- Job: one of a pair that holds the pivot pin of a rocking wheel arm on a mobile robot's base.
- Pin: 16 mm hardened shaft, level, its axis 25 mm above the steel base plate. It has a flat, 10 mm long and 1.5 mm deep, for a set screw. The pair's inner faces are 64 mm apart.
- The pin must run true through both lugs. One lug of each pair must stop it turning or sliding, yet let it be drawn out for service.
- Load on the worse lug: 1.4 kN upward and 0.9 kN level from the pin, both square to it, and up to 670 N sideways along the pin from the arm's end face.
- Room: a tyre turns 26 mm from the pin's axis. Toward the robot's middle, a rib 10 mm thick stands on the base plate against the inner lug, as high as the pin's axis.
- Dry indoor use.
- 1,200 a year.

The loads are small; alignment between the two lugs matters more. I laser-cut the lug from 12 mm S235 and weld it to the base. Each pair is drilled and reamed in line to 16.03 mm after welding, so weld distortion can't tilt the pin. As drawn, the rib behind the inner lug leaves the tools no room to run out, and the drill's point alone needs 5 mm. The rib's top corner at the lug must be notched, 10 mm long and 10 mm deep, before it is welded on. The pin then no longer stops against the rib; its flat under the set screw sets how far it goes in.

The lug is 32 mm wide, which leaves 8 mm of steel on either side of the pin and stays clear of the tyre. That section, 16 × 12 mm, sees 1.4 kN / 192 mm² = 7.3 MPa. The sideways 670 N acts 25 mm above the plate and bends the 32 × 12 mm root to about 22 MPa; the level 0.9 kN adds 11 MPa.

An M6 thread runs from the top edge down to the bore for a set screw that locks the pin. Only one lug of a pair needs it, but all have it, so there is one part to cut and no wrong side to weld. The top corners are rounded to 12 mm.

The part in CadQuery (millimetres):

```python
"""Pivot lug."""

import cadquery as cq

BASE_Z, BASE_T = 25, 10
FLOOR = BASE_Z + BASE_T  # top of the base plate
PIVOT_Z = 60
PIVOT_D = 16
LUG_T = 12
LUG_R = 16


def make_pivot_lug():
    """Lies flat, with y up from the pivot. All four are alike; the outer ones take the set screw."""
    return (
        cq.Workplane("XY")
        .moveTo(-LUG_R, FLOOR - PIVOT_Z)
        .lineTo(LUG_R, FLOOR - PIVOT_Z)
        .lineTo(LUG_R, LUG_R)
        .lineTo(-LUG_R, LUG_R)
        .close()
        .extrude(LUG_T / 2, both=True)
        .edges("|Z and >Y")
        .fillet(LUG_R - 4)
        .faces(">Z")
        .workplane(origin=(0, 0, 0))
        .hole(PIN_SEAT)
        .faces(">Y")
        .workplane(origin=(0, 0, 0))
        .hole(6, LUG_R)  # M6
    )


PIN_SEAT = PIVOT_D + 0.03

result = make_pivot_lug()
```
